The outer cover of a 25 kg robotic mower floats on four supports and senses touch by shifting 10 mm any way. With x forward from the rear axle and z up from the ground, M6 screws hold it on 20 mm faces at x 499, y ±110, z 243 and x 90, y ±203, z 268; a magnet hangs from two M3 screws at x −107, y ±12, z 279. It must clear 260 mm wheels at y ±268 to ±320, antennas up to z 303, lift brackets up to z 308 at x 234 to 270, y ±153, a strapped battery up to z 263 at x −115 to 51, y 88 to 208, and blades reaching y ±200 and x 487. It leaves free a keypad (x −79 to 45, y ±57, z 271), two 50 mm sonars facing forward at x 433, y ±157, z 274, and charging arms 30 × 10 mm at y ±80, z 162. Bumps reach 12.5 J. It lives outdoors, within 1,000 × 800 × 360 mm; 800 are needed a year.

One skin has to cover everything, survive sun and knocks, and still be light enough to float. ASA keeps its toughness outdoors. At 800 a year a forming tool is affordable where an injection tool of this size is not, so 5 mm sheet is drawn over a raised tool to a nominal 3 mm wall.

That asks for leaning walls and rounded edges: the fenders' outer flanks lean about 6° and the centre panel's sides 20°. The raised panel makes room for the antennas and the lift brackets, and two hoods grow from it over the sonars. Level pads at the four supports give the screws flat seats.

Everything open is routed afterwards. The keypad opening leaves at least 13 mm round the keypad, more than the 10 mm shift. The nose windows are 32 mm high and about 95 mm wide. The side skirts end 62 mm above the ground, about 160 mm outside the blade tips, and the edge rises to 80 mm at the nose. Arches bare the wheels up to z 240.

CAD program (build123d, mm):

```python
"""Shell."""

import math
from functools import cache
from build123d import *

def tan(degrees):
    return math.tan(math.radians(degrees))


def polar(radius, degrees):
    return radius * math.cos(math.radians(degrees)), radius * math.sin(math.radians(degrees))


def outline(points):
    """A flat face through corners (u, v) or (u, v, radius)."""
    face = Face(Wire.make_polygon([p[:2] for p in points]))
    for u, v, *radius in points:
        if radius and radius[0]:
            face = face.fillet_2d(radius[0], [min(face.vertices(), key=lambda c: math.hypot(c.X - u, c.Y - v))])
    return face if face.normal_at().Z > 0 else -face


def inset(points, depth):
    """Corners listed anticlockwise, each side moved inward by depth; the radii follow."""
    moved = []
    for a, b, c in zip(points[-1:] + points[:-1], points, points[1:] + points[:1]):
        m, n = (Vector(p[1] - q[1], q[0] - p[0]).normalized() for p, q in ((a, b), (b, c)))
        corner = Vector(b[:2]) + (m + n) * (depth / (1 + m.dot(n)))
        moved.append((corner.X, corner.Y, *(r - math.copysign(1, m.cross(n).Z) * depth for r in b[2:])))
    return moved


def across(points, width):
    """A side view (x, z), drawn out evenly to both sides."""
    return Solid.extrude(Plane.XZ.offset(width / 2) * outline(points), (0, width, 0))


def along(points, x0, x1):
    """An end view (y, z), drawn out from x0 to x1."""
    return Solid.extrude(Plane.YZ.offset(x0) * outline(points), (x1 - x0, 0, 0))


def both_sides(shape):
    return [shape, shape.mirror(Plane.XZ)]


SHELL_WALL = 3
TOOL_Z = 40  # foot of the forming tool, below every trim line
DECK_Z, DECK_FALL = 273, 0.06  # the deck's height above the ground at the axle, and its fall toward the nose
NOSE_ARC = 1200
TAIL_ARC, TAIL_CORNER = 1600, 110
BODY_RINGS = [(365, 684, -250, 226, TOOL_Z, 0, 0),
              (354, 674, -240, 222, 110, 0.014, 8),
              (329, 658, -223, 213, 113, 0.01, -6),
              (309, 626, -187, 166, 227, DECK_FALL, 8),
              (275, 571, -114, 134, DECK_Z, DECK_FALL, 8)]
FENDER_SIDE = [(-200, TOOL_Z - 10), (227, TOOL_Z - 10), (128, 310, 108), (-117, 310, 84)]
FENDER_END = [(120, TOOL_Z - 10), (358, TOOL_Z - 10), (326, 320), (256, 320)]
FENDER_EDGE, ROOT_BLEND = 9, 5
ARCH = [(131, TOOL_Z), (123, 150, 150), (78, 240, 75), (-90, 238, 60), (-118, 110), (-118, TOOL_Z)]
PANEL_HALF, PANEL_SPREAD, PANEL_DRAFT, PANEL_EDGE = 204, 0.034, 20, 25  # half width at the axle and at PANEL_FOOT
PANEL_FOOT = 250
PANEL_TOP = [(-100, 302), (200, 321), (460, 325)]  # three points of its arc
PANEL_REAR_SLOPE, PANEL_REAR_EDGE = 45, 30
BROW_X, BROW_EDGE = 427, 8  # foot of the wall between the hoods
HOOD_X, HOOD_SILL, HOOD_MOUTH = 438, 247.5, (70, 240)  # the hoods' ends are routed open
HOOD_ARCHES = [(340, 125, 262, 85), (448, 157, 255, 55)]  # x, centre y, centre z, radius
HOOD_LEGS = (15, 35)  # lean of the inner and the outer flank
VALLEY_Z, VALLEY_HALF, VALLEY_X, VALLEY_LEAN, VALLEY_RAMP, VALLEY_EDGE = 282, 80, 105, 40, 53, 8
KEYPAD_OPENING = [(-96, -74, 8), (63, -59, 8), (63, 59, 8), (-96, 74, 8)]
DECAL_X, DECAL_HALF, DECAL_DEPTH, DECAL_LEAN = (207, 351), 108, 2.5, 60
RECESS_HALF, RECESS_Z, RECESS_DEPTH, RECESS_EDGE, RECESS_LEAN = 146, (122, 184), 8, 7, (15, 35)  # lean of its sill and its ends
WINDOW = [(29, 146, 6), (123, 146, 6), (132, 178, 6), (35, 178, 6)]
SKIRT_LINE = [(0, 62), (365, 62, 200), (515, 80, 200), (700, 80)]
TAIL_TRIM_Z = 123
FRONT_SUPPORT, REAR_SUPPORT = (499, 110, 246), (90, 203, 271)  # x, y and the top of the bolt's pad
PAD_R, PAD_SLOPE = 15, 25
TAIL_MAGNET_X, TAIL_MAGNET_HALF = -107, 12
SHELL_BOLT_HOLE, TAIL_MAGNET_HOLE = 7, 3.4


def ring(half, nose, tail, corner, z, fall, shrink=0):
    """The body's outline on a sloping plane: straight sides, arcs at nose and tail, round corners."""
    plane, stretch = Plane((0, 0, z), x_dir=(1, 0, -fall), z_dir=(fall, 0, 1)), math.hypot(1, fall)

    def end(x, way, arc, radius):
        turn = math.degrees(math.asin((half - radius) / (arc - radius)))
        centre = x * stretch - way * (arc - polar(arc - radius, turn)[0])
        side = [(centre + way * polar(radius, a)[0], half - radius + polar(radius, a)[1]) for a in (90, 45 + turn / 2, turn)]
        return [plane.from_local_coords(p) for p in (*side, (x * stretch, 0), *((u, -v) for u, v in side[::-1]))]

    front, rear = end(nose, 1, NOSE_ARC, corner), end(tail, -1, TAIL_ARC, TAIL_CORNER - shrink)[::-1]
    arcs = lambda p: [Edge.make_three_point_arc(*p[k:k + 3]) for k in (0, 2, 4)]
    return Wire([Edge.make_line(rear[-1], front[0]), *arcs(front), Edge.make_line(front[-1], rear[0]), *arcs(rear)])


def shell_body(depth):
    """Skirt, lip, wall, chamfer and deck, at depth under the outer face."""
    rows = [r[:6] for r in BODY_RINGS]
    side = inset([(0, TOOL_Z), *((r[0], r[4] - r[5] * 300) for r in rows), (0, DECK_Z - DECK_FALL * 300)], depth)[1:-1]
    ends = inset([*((r[1], r[4] - r[5] * r[1]) for r in rows), *((r[2], r[4] - r[5] * r[2]) for r in rows[::-1])], depth)
    rings = []
    for k, (half, nose, _, corner, z, fall) in enumerate(rows):
        (y, side_z), (x1, nose_z), (x0, _) = side[k], ends[k], ends[-1 - k]
        height = (side_z + fall * 300 + nose_z + fall * x1) / 2 if k else TOOL_Z
        m, n = ((0, 1), (0, 1), (2, 3), (2, 4), (3, 4))[k]  # to reach that height, the ring slides along the line through these two
        y, x1, x0 = (line[k][0] + (height - fall * x - line[k][1]) * (line[n][0] - line[m][0]) / (line[n][1] - line[m][1]) for line, x in ((side, 300), (ends, x1), (ends[::-1], x0)))
        rings.append(ring(y, x1, x0, corner - (half - y + nose - x1) / 2, height, fall, half - y))
    body = Solid.make_loft(rings, ruled=True)
    for wire, (*_, radius) in zip(rings[1:], BODY_RINGS[1:]):
        body = body.fillet(abs(radius - depth), [e for e in body.edges() if wire.distance_to(e @ 0.5) < 0.01])
    return body


def fender(depth):
    with BuildPart() as part:
        add(across(inset(FENDER_SIDE, depth), 800))
        add(along(inset(FENDER_END, depth), -300, 300), mode=Mode.INTERSECT)
        sides = [f for f in part.faces() if abs(f.normal_at().Y) > 0.9]
        fillet([e for f in sides for e in f.edges() if e.center().Z > TOOL_Z], FENDER_EDGE - depth)
    return part.part


def panel_crown(depth):
    """All that lies under the centre panel's top arc."""
    arc = Edge.make_three_point_arc(*((x, 0, z) for x, z in PANEL_TOP))
    return Solid.make_cylinder(arc.radius - depth, 600, Plane(arc.arc_center - Vector(0, 300, 0), x_dir=(0, 0, -1), z_dir=(0, 1, 0)))


def hood(depth):
    """A sonar hood: an arch with leaning flanks that grows toward the rear."""
    (x0, y0, _, r0), (x1, y1, _, r1) = HOOD_ARCHES
    inboard = math.hypot(1, (r0 - r1 + y1 - y0) / (x1 - x0))  # the inner flank also slants in plan
    shift, depth = depth * (inboard - 1) / 2, depth * (inboard + 1) / 2
    arches = []
    for x, y, z, radius in HOOD_ARCHES:
        inner, top, outer = (Vector(x, y + shift, z) + Vector(0, *polar(radius - depth, a)) for a in (180 - HOOD_LEGS[0], 90, HOOD_LEGS[1]))
        feet = [p + Vector(0, way * tan(lean), -1) * (p.Z - 200) for p, way, lean in zip((inner, outer), (-1, 1), HOOD_LEGS)]
        arches.append(Wire([Edge.make_line(feet[0], inner), Edge.make_three_point_arc(inner, top, outer), Edge.make_line(outer, feet[1]), Edge.make_line(*feet[::-1])]))
    return Solid.make_loft(arches, ruled=True)


def trough(points, z0, z1, lean):
    """A plan (x, y) at z0 that opens upward by lean."""
    return Solid.make_loft([Wire.make_polygon([(x, y, z) for x, y in inset(points, -(z - z0) * tan(lean))]) for z in (z0, z1)], ruled=True)


def panel(depth):
    """The raised centre panel with its hoods, keypad valley and decal recess."""
    rear_x, rear_z = PANEL_TOP[0]
    low, high = 215, 345
    side = Plane((0, PANEL_HALF, PANEL_FOOT), z_dir=(-PANEL_SPREAD, 1, tan(PANEL_DRAFT))).offset(-depth)
    with BuildPart() as part:
        add(across(inset([(rear_x - (rear_z - 250) * tan(PANEL_REAR_SLOPE), 250), (-120, low), (HOOD_X + 10, low), (HOOD_X + 2, high),
                          (rear_x + (high - rear_z) * tan(PANEL_REAR_SLOPE), high)], depth), 500))
        add(panel_crown(depth), mode=Mode.INTERSECT)
        fillet(part.edges().filter_by(Axis.Y).filter_by(lambda e: e.center().Z > 290).sort_by(Axis.X)[0], PANEL_REAR_EDGE - depth)
        split(bisect_by=side, keep=Keep.BOTTOM)
        add(Solid.make_box(900, 300, 400, Plane((-300, -300, 0))), mode=Mode.SUBTRACT)
        flank = part.faces().sort_by(Axis.Y)[-1]
        fillet([e for e in flank.edges() if e.center().Z > 255 and e.center().X < HOOD_X], PANEL_EDGE - depth)
        brow_x = lambda z: BROW_X - (z - PANEL_FOOT) * tan(PANEL_DRAFT)
        brow = across(inset([(300, 200), (brow_x(200), 200), (brow_x(325.5), 325.5, BROW_EDGE), (385, 325.5), (385, 350), (300, 350)], depth), 2 * HOOD_ARCHES[0][1] + 36)
        behind = Solid.make_box(600, 600, 200, Plane((HOOD_ARCHES[0][0] + 5 - 600, -300, 190)))
        add(behind.fuse(brow, hood(depth)), mode=Mode.INTERSECT)
        mirror(about=Plane.XZ)
        floor_z = VALLEY_Z - depth
        half = VALLEY_HALF + depth * tan(45 - VALLEY_LEAN / 2)
        ramp_x = VALLEY_X + depth * tan(45 - VALLEY_RAMP / 2)
        valley = along([(-half, floor_z), (half, floor_z), (half + 60 * tan(VALLEY_LEAN), floor_z + 60), (-half - 60 * tan(VALLEY_LEAN), floor_z + 60)], -200, 300)
        valley &= across([(-200, floor_z - 5), (ramp_x - 5 * tan(VALLEY_RAMP), floor_z - 5), (ramp_x + 60 * tan(VALLEY_RAMP), floor_z + 60), (-200, floor_z + 60)], 400)
        valley = valley.fillet(VALLEY_EDGE + depth, [e for e in valley.edges() if e.center().Z < floor_z + 50 and e.center().X > -190])
        add(valley, mode=Mode.SUBTRACT)
        fillet([e for e in part.edges(Select.NEW)], VALLEY_EDGE - depth)
        field = inset([(DECAL_X[0], -DECAL_HALF), (DECAL_X[1], -DECAL_HALF), (DECAL_X[1], DECAL_HALF), (DECAL_X[0], DECAL_HALF)], 9 * tan(DECAL_LEAN) - depth * math.hypot(1, tan(DECAL_LEAN)))
        field = (trough(field, 312, 332, DECAL_LEAN) - panel_crown(DECAL_DEPTH + depth)).solid()
        add(field.fillet(RECESS_EDGE + depth, [e for e in field.edges() if e.center().Z < 331]), mode=Mode.SUBTRACT)
        fillet(part.edges(Select.NEW), RECESS_EDGE - depth)
    return part.part


def nose_recess(depth):
    """The field round the docking windows: steeper than the wall, into which it runs out at the top."""
    (*_, nose0, _, _, z0, fall0, _), (*_, nose1, _, _, z1, fall1, _) = BODY_RINGS[2:4]
    z0, z1 = z0 - fall0 * nose0, z1 - fall1 * nose1
    wall_x = lambda z: nose0 + (nose1 - nose0) * (z - z0) / (z1 - z0)
    low, high = RECESS_Z
    lean = (wall_x(low) - RECESS_DEPTH - wall_x(high)) / (high - low)
    radius = lambda z: NOSE_ARC + (high - z) * lean - depth * math.hypot(1, lean)
    floor = Solid.make_cone(radius(100), radius(220), 120, Plane((wall_x(high) - NOSE_ARC, 0, 100), x_dir=(-1, 0, 0), z_dir=(0, 0, 1)))
    sill, end = RECESS_LEAN

    def frame(x):
        z = low - (x - wall_x(low) + RECESS_DEPTH) * tan(sill) - depth * math.hypot(1, tan(sill))
        y = RECESS_HALF + (x - wall_x(low) + 20) * tan(end) + depth
        return (Plane.YZ.offset(x) * outline([(-y, z, 12 + depth), (y, z, 12 + depth), (y + 26, z + 95), (-y - 26, z + 95)])).outer_wire()

    field = Solid.make_loft([frame(600), frame(662)], ruled=True)
    field = (field - floor).solid()
    return field.fillet(RECESS_EDGE + depth, field.faces().filter_by(GeomType.CONE)[0].edges().sort_by(Axis.Z)[:5])


def bolt_pad(top, depth):
    radius = PAD_R - depth * tan(PAD_SLOPE / 2)
    pad = Solid.make_cone(radius + 10 / tan(PAD_SLOPE), radius, 10, Plane(Vector(top) - Vector(0, 0, depth + 10)))
    return pad.fillet(RECESS_EDGE - depth, pad.edges().sort_by(Axis.Z)[-1:])


@cache
def shell_form(depth):
    """The whole formed shape, solid, at depth under the outer face: the tool is this at one wall's depth."""
    with BuildPart() as part:
        add(shell_body(depth))
        add(nose_recess(depth), mode=Mode.SUBTRACT)
        fillet(part.edges(Select.NEW), RECESS_EDGE - depth)
        add(both_sides(bolt_pad(FRONT_SUPPORT, depth)))
        fillet(part.edges(Select.NEW), RECESS_EDGE + depth)
        add(both_sides(fender(depth)))
        fillet([e for e in part.edges(Select.NEW) if e.center().Z > TOOL_Z + 8], ROOT_BLEND + depth)
        add(panel(depth))
        fillet(part.edges(Select.NEW), ROOT_BLEND + depth)
        add(both_sides(bolt_pad(REAR_SUPPORT, depth)))
        scoop = Solid.make_cone(PAD_R - 2 + 0.9 * depth, PAD_R + 4 + 0.9 * depth, 60, Plane(Vector(REAR_SUPPORT) - Vector(0, 0, depth)))
        add(both_sides(scoop.fillet(ROOT_BLEND + depth, scoop.edges().sort_by(Axis.Z)[:1])), mode=Mode.SUBTRACT)
    return part.part


def skirt_trim():
    """What is routed away under the rim, seen from the side."""
    return [(-300, 0), (SKIRT_LINE[-1][0], 0), *SKIRT_LINE[::-1], (0, TAIL_TRIM_Z), (-300, TAIL_TRIM_Z)]


@cache
def make_shell():
    with BuildPart() as part:
        add(shell_form(0))
        add(across(skirt_trim(), 800), mode=Mode.SUBTRACT)
        add(shell_form(SHELL_WALL), mode=Mode.SUBTRACT)
        add(across(ARCH, 800), mode=Mode.SUBTRACT)
        add(both_sides(along(WINDOW, 590, 700)), mode=Mode.SUBTRACT)
        add(both_sides(Solid.make_box(16, HOOD_MOUTH[1] - HOOD_MOUTH[0], 80, Plane((HOOD_X, HOOD_MOUTH[0], HOOD_SILL)))), mode=Mode.SUBTRACT)
        with BuildSketch(Plane.XY.offset(VALLEY_Z + 5)):
            add(outline(KEYPAD_OPENING))
            with Locations((TAIL_MAGNET_X, TAIL_MAGNET_HALF), (TAIL_MAGNET_X, -TAIL_MAGNET_HALF)):
                Circle(TAIL_MAGNET_HOLE / 2)
        extrude(amount=-15, mode=Mode.SUBTRACT)
        for x, y, z in (FRONT_SUPPORT, REAR_SUPPORT):
            with Locations((x, y, z), (x, -y, z)):
                Hole(SHELL_BOLT_HOLE / 2, 10)
    return part.part


result = make_shell()
```
